- Fixed axle for a compound gear that turns at about 1,100 rpm in a greased servo.
- Height 0 is the top of an aluminium hood, which holds the lower end. Up to 3.5 of depth can be used there, and one side of the hood is cut back to 1.08 from the axis.
- The gear fills heights 0 to 6.1. Its pinion has a root circle of 3.0 and will be bored to suit the pin.
- A bronze bush in the cover, heights 6.2 to 7.9, steadies the top. The cover is lifted off for service.
- Tooth push at stall: 178 N, centred at height 4.4, and 50 N, mostly the other way, at -3.7.
- 1,500 needed each year.

Diameter is a bargain between the pin and what surrounds it. At 1.48 mm, in a 1.5 mm bore, it leaves 0.75 mm of steel in the pinion and 0.34 mm of aluminium at the hood's cut side.

Even if the larger push acted at one point and the pinion's own stiffness gave no help, it would bend the pin with 178 x 4.4 x 1.8 / 6.2 = 227 N mm. The smaller push doesn't relieve this: from below the hood's top it tips the gear in the same sense, and adds up to 50 x 3.7 x 1.8 / 6.2 = 54 N mm. Over a section modulus of 0.318 mm³ the sum of 281 N mm is about 880 MPa, which hardened 100Cr6 bears and soft steel would not. The same hardness gives the gear a good running surface.

It is a plain rod, cut, pointed, hardened and ground to one diameter. Its 11.3 mm use the full 3.5 mm of the hood for the press fit and end 0.1 mm below the top of the bush. A 0.3 mm chamfer at each end guides it into the hood, and the cover onto it.

The part in CadQuery (millimetres):

```python
"""Second pin. Z = 0 is its lower end, 3.5 below the top of the hood; the heights among the constants count from the servo's underside."""

import cadquery as cq

LEAD_IN = 0.3
FACE_1, FACE_2, FACE_3, FACE_4, WHEEL_GAP = 1.1, 1.6, 3, 5.2, 0.3
GEAR_1_Z, END_PLAY = 24.4, 0.1
SECOND_BORE = 1.5
PIN_PLAY = 0.02
BUSH_H = 1.9
HOOD_PIN_Z = 26.8
WHEEL_2_Z = GEAR_1_Z + FACE_1 + WHEEL_GAP
OUTPUT_Z = WHEEL_2_Z + FACE_2 + WHEEL_GAP
WHEEL_TOP = OUTPUT_Z + FACE_4
WHEEL_3_Z = WHEEL_TOP + WHEEL_GAP
GEAR_TOP = WHEEL_3_Z + FACE_3
COVER_BUSH_Z = GEAR_TOP + END_PLAY
PIN_TOP = COVER_BUSH_Z + BUSH_H - END_PLAY
d = SECOND_BORE - PIN_PLAY
length = PIN_TOP - HOOD_PIN_Z

result = (
    cq.Workplane("XY")
    .circle(d / 2)
    .extrude(length)
    .edges("%CIRCLE")
    .chamfer(LEAD_IN)
)
```
